Design the left thigh of a 16 kg walking robot; we build three a year. It holds the hip pitch drive and, 148 mm below, the knee drive.

Datum is the hip pitch axis at the drive's output face. Both output faces look outward in one plane. Each drive is 92 mm across and 44 mm long, with a nose 68 mm across and 8.5 mm long. Six M4 threads on an 80 mm circle lie in the shoulder behind the nose. The plugs enter the last 6.4 mm of each drive, on the side that faces the other drive.

Links turn 1 mm outside both output faces: the hip link on a disc 94 mm across, from which its arm runs rearward, the knee plate on one of 80 mm, from which it runs down the shin. The knee folds the shin back by up to 125°, and the plate's rear edge sweeps up behind the thigh. The hip swings the thigh from 35° back to 100° forward, and from 20° inward to 35° outward, under the arch of the hip bracket, which passes 57 mm above the datum when the leg hangs straight. A stop pad screws to the front, 55 mm ahead of the axes: one M3, 34 mm above the knee and 15 mm inboard, between two 6 mm pins at 18 mm spacing. It brings 600 N.

Each drive gives 34 N m. Leads arrive from outside and leave rearward to the shin.

Two rings and a box between them make the shortest path from drive to drive. The rings are 100 mm across, which leaves 3.7 mm round each 92.6 mm pocket. They end 31 mm behind the output faces, so the plugs stay open to reach.

Each nose centres in a 68.3 mm bore. The six M4 screws pass sleeves that keep their preload off the plastic. At 34 N m each carries 34/(6 × 0.040) = 142 N, or 7 MPa on the nylon.

The box is hollow, with a 4 mm rear wall, and doubles as a duct: one opening on the outer side, one at the back, and a thin hood over the leads between the drives. Bridges beside the openings take cable ties. The front carries an insert, a hole and a slot for the pad.

Such a shape would need several milled pieces; sintered PA12 makes it in one. It lies on its side, so that layers run along the leg.

The model, in FreeCAD:

```python
"""Left thigh."""

import math
import FreeCAD as App
import Part
from FreeCAD import Vector

THIGH = 148
INSERT_LENGTH = {2.5: 5, 3: 6, 4: 8}
LIMITER_D = 6
LIMITER_HEAD = 9.5
LIMITER_RIM = 0.8
PLAY = 0.3
LEAD_IN = 0.6
SPIGOT_ROOM = 1.6
BRIDGE = 4  # height of a printed bridge for a cable tie
DRIVE_D = 92
DRIVE_L = 44
NOSE_D, NOSE_L, CASE_CIRCLE = 68, 8.5, 80
RING_R, RING_W = 50, 31  # ring round a drive
DISC_R = 47
THIGH_FRONT, THIGH_BACK, THIGH_INNER, THIGH_OUTER = -55, 30, -38, 9
PAD_HOLE = 11
KNEE_PIN = 6
PIN_L = 3
BOTH = (1, -1)
X, Y, Z = Vector(1, 0, 0), Vector(0, 1, 0), Vector(0, 0, 1)


def polygon(points):
    return Part.Face(Part.makePolygon(points + [points[0]]))


def prism(axis, points, start, end):
    """A polygon, extruded along an axis: (y, z) for "x", (x, z) for "y", (x, y) for "z"."""
    u, v, out = {"x": (Y, Z, X), "y": (X, Z, Y), "z": (X, Y, Z)}[axis]
    return polygon([u * a + v * b + out * start for a, b in points]).extrude(out * (end - start))


def discs(centres, diameter, start, end):
    """Discs square to x."""
    return [Part.makeCylinder(diameter / 2, end - start, Vector(start, y, z), X) for y, z in centres]


def block(x0, x1, y0, y1, z0, z1):
    return Part.makeBox(x1 - x0, y1 - y0, z1 - z0, Vector(x0, y0, z0))


def rounded(shape, axis, radius):
    """A block with its edges along an axis rounded."""
    edges = [e for e in shape.Edges if e.tangentAt(e.FirstParameter).cross(axis).Length < 1e-6]
    return shape.makeFillet(radius, edges)


def polyhedron(points, faces):
    corners = [Vector(*p) for p in points]
    solid = Part.Solid(Part.Shell([polygon([corners[i] for i in face]) for face in faces]))
    if solid.Volume < 0:
        solid.reverse()
    return solid


def turned(profile, place):
    """A profile of (radius, height), revolved about the line along x through a place."""
    return polygon([place + Vector(h, r, 0) for r, h in profile]).revolve(place, X, 360)


def limiter_holes(seats, grip, sunk):
    """Seats of the sleeves that take the screws' preload off the nylon and pass the torque into it by their flanks."""
    hole, bore = LIMITER_D / 2, (LIMITER_HEAD + PLAY) / 2
    profile = [(0, -grip - 0.1), (hole, -grip - 0.1), (hole, -LIMITER_RIM), (bore, -LIMITER_RIM), (bore, sunk), (0, sunk)]
    return [turned(profile, place) for place in seats]


def spigot_sockets(pilot, far, low, high, spigot):
    """A round socket locates the piece, a slot that points at it clocks it."""
    r, u = (spigot + PLAY) / 2, (SPIGOT_ROOM - PLAY) / 2
    socket = Part.makeCylinder(r, high - low, pilot + Vector(0, 0, low))
    a, b, c, d, e, f = [far + Vector(x, y, low) for x, y in
                        [(u, -r), (u + r, 0), (u, r), (-u, r), (-u - r, 0), (-u, -r)]]
    outline = Part.Wire([Part.Arc(a, b, c).toShape(), Part.LineSegment(c, d).toShape(),
                         Part.Arc(d, e, f).toShape(), Part.LineSegment(f, a).toShape()])
    return [socket, Part.Face(outline).extrude(Vector(0, 0, high - low))]


def tie_bridges(shape, *places):
    """Bridges for cable ties; the bundle lies along each place's x."""
    for place in places:
        matrix = place.toMatrix()
        shape = shape.fuse(block(-4, 4, -2, 2, -1, BRIDGE).transformed(matrix)).removeSplitter()
        shape = shape.cut(block(-2, 2, -2, 2, 0, BRIDGE - 2).transformed(matrix))
    return shape


def seat(at, out, along):
    out, along = Vector(*out), Vector(*along)
    return App.Placement(Vector(*at), App.Rotation(along, out.cross(along), out, "ZXY"))


def ring_of(diameter, angles):
    return [(diameter / 2 * math.cos(math.radians(a)), diameter / 2 * math.sin(math.radians(a))) for a in angles]


SIX = range(0, 360, 60)


def case_seats(drive, grip=4):
    return [drive + Vector(grip - NOSE_L, y, z) for y, z in ring_of(CASE_CIRCLE, SIX)]


def drive_pocket(drive, mouth, beyond):
    """Seat of a drive's housing: pilot bore for its nose, shoulder, pocket with lead-ins, six screw holes."""
    nose, barrel = (NOSE_D + PLAY) / 2, (DRIVE_D + 2 * PLAY) / 2
    pocket = turned([(0, 0.1), (nose, 0.1), (nose, LEAD_IN - NOSE_L), (nose + LEAD_IN, -NOSE_L), (barrel, -NOSE_L),
                     (barrel, LEAD_IN - mouth), (barrel + LEAD_IN, -mouth), (barrel + LEAD_IN, -beyond), (0, -beyond)], drive)
    return [pocket] + limiter_holes(case_seats(drive), 4, NOSE_L - 3.9)


PITCH_DRIVE = Vector(0, 0, 0)
KNEE_DRIVE = Vector(0, 0, -THIGH)
THIGH_PAD = seat((-15, THIGH_FRONT, -125), (0, -1, 0), (1, 0, 0))
PAD_SEAT = Vector(0, PAD_HOLE, 2)
THIGH_TIE = seat((THIGH_OUTER, -28, -70), (1, 0, 0), (0, 1, -1))
HAM_TIE = seat((-14, THIGH_BACK, -92), (0, 1, 0), (0, 0, -1))


def pad_pins(screw, pin):
    return [Vector(s * (6 + pin / 2), screw.y, 0) for s in BOTH]


def pad_seat(place, screw, pin):
    """Insert under a pad, with a hole and a slot for its pins."""
    size, grip = 3, 2
    depth = INSERT_LENGTH[size] + 1.5
    bore = Part.makeCylinder((size + 1) / 2, depth + 0.1, screw + Vector(0, 0, -grip - depth))
    pilot, far = pad_pins(screw, pin)
    holes = [bore] + spigot_sockets(pilot, far, -PIN_L - 0.6, 1, pin)
    return [hole.transformed(place.toMatrix()) for hole in holes]


def make_left_thigh():
    middle = -THIGH / 2
    centres = [(0, 0), (0, -THIGH)]
    side = prism("x", [(-42, -26), (THIGH_FRONT, -58), (THIGH_FRONT, -140), (-49, -156), (0, -THIGH), (40, -119), (THIGH_BACK, -100),
                       (THIGH_BACK, -52), (40, -29), (0, -20)], THIGH_INNER, THIGH_OUTER)
    front = prism("y", [(-RING_W, -20), (THIGH_INNER, -56), (THIGH_INNER, -112), (-RING_W, -157), (0, -157), (0, -140),
                        (THIGH_OUTER, -88), (THIGH_OUTER, -20)], -60, 60)
    part = side.common(front).Solids[0]
    front_face = min(part.Faces, key=lambda f: f.CenterOfMass.y)
    part = part.makeChamfer(2, [e for e in front_face.Edges if e.BoundBox.ZLength > 1])
    part = part.cut(block(-40, 10, THIGH_FRONT, 0, -160, -142))  # lets the shin's pad reach the thigh's
    # the hip link and the knee plate sweep here
    part = part.cut(prism("z", [(THIGH_OUTER, -18), (THIGH_OUTER, 50), (0, 50), (0, 6)], -THIGH, 0))
    # scoop that clears the hip bracket
    part = part.cut(polyhedron(
        [(-28, THIGH_FRONT - 1, -57), (12, THIGH_FRONT - 1, -73), (12, -44, -62), (12, -38, -26), (-17, -42, -26),
         (-17, -60, -26), (12, -60, -26)],
        [(0, 2, 1), (0, 4, 2), (2, 4, 3), (5, 0, 1), (0, 5, 4), (5, 1, 6), (1, 2, 3, 6), (3, 4, 5, 6)]))
    part = part.cut(polyhedron(
        [(-25, -56, -58), (-39, -56, -78), (-39, -43, -56), (-39, -38, -36), (-25, -56, -36), (-39, -56, -36)],
        [(0, 2, 3), (0, 1, 2), (0, 3, 4), (1, 5, 3, 2), (1, 0, 4, 5), (4, 3, 5)]))
    part = part.cut(discs(centres, 2 * DISC_R + 4, 0, 20))
    part = part.fuse(discs(centres, 2 * RING_R, -RING_W, 0)).removeSplitter()
    hood = prism("z", [(-RING_W, -40), (THIGH_INNER, -36), (-DRIVE_L, -24), (-DRIVE_L, 22), (THIGH_INNER, THIGH_BACK),
                       (-RING_W, THIGH_BACK)], middle - 38, middle + 38)  # hood over the leads
    part = part.fuse(hood).removeSplitter()
    # hollow between the rings
    hollow = rounded(block(THIGH_INNER + 4, -4, THIGH_FRONT + 10, THIGH_BACK - 4, -104, -54), X, 5)
    part = part.cut(hollow.cut(discs(centres, 2 * RING_R + 2, -50, 20)))
    part = part.cut(block(1.5 - DRIVE_L, -RING_W, -18, 18, middle - 34, middle + 34))
    for low in (middle - 34, middle + 20):  # windows at the plugs
        part = part.cut(block(-DRIVE_L, THIGH_INNER, -18, 18, low, low + 14))
    for drive in (PITCH_DRIVE, KNEE_DRIVE):
        for tool in drive_pocket(drive, RING_W, 50):
            part = part.cut(tool)
    part = part.cut(rounded(block(-6, 12, -14, 12, -93, -77), X, 7))  # the leg harness enters here
    part = part.cut(rounded(block(-33, -19, THIGH_BACK - 6, THIGH_BACK + 2, -76, -57), Y, 5))  # the ankle's leads leave here
    part = part.cut(pad_seat(THIGH_PAD, PAD_SEAT, KNEE_PIN))
    return tie_bridges(part, THIGH_TIE, HAM_TIE).removeSplitter()


result = make_left_thigh()
Part.show(result)
```
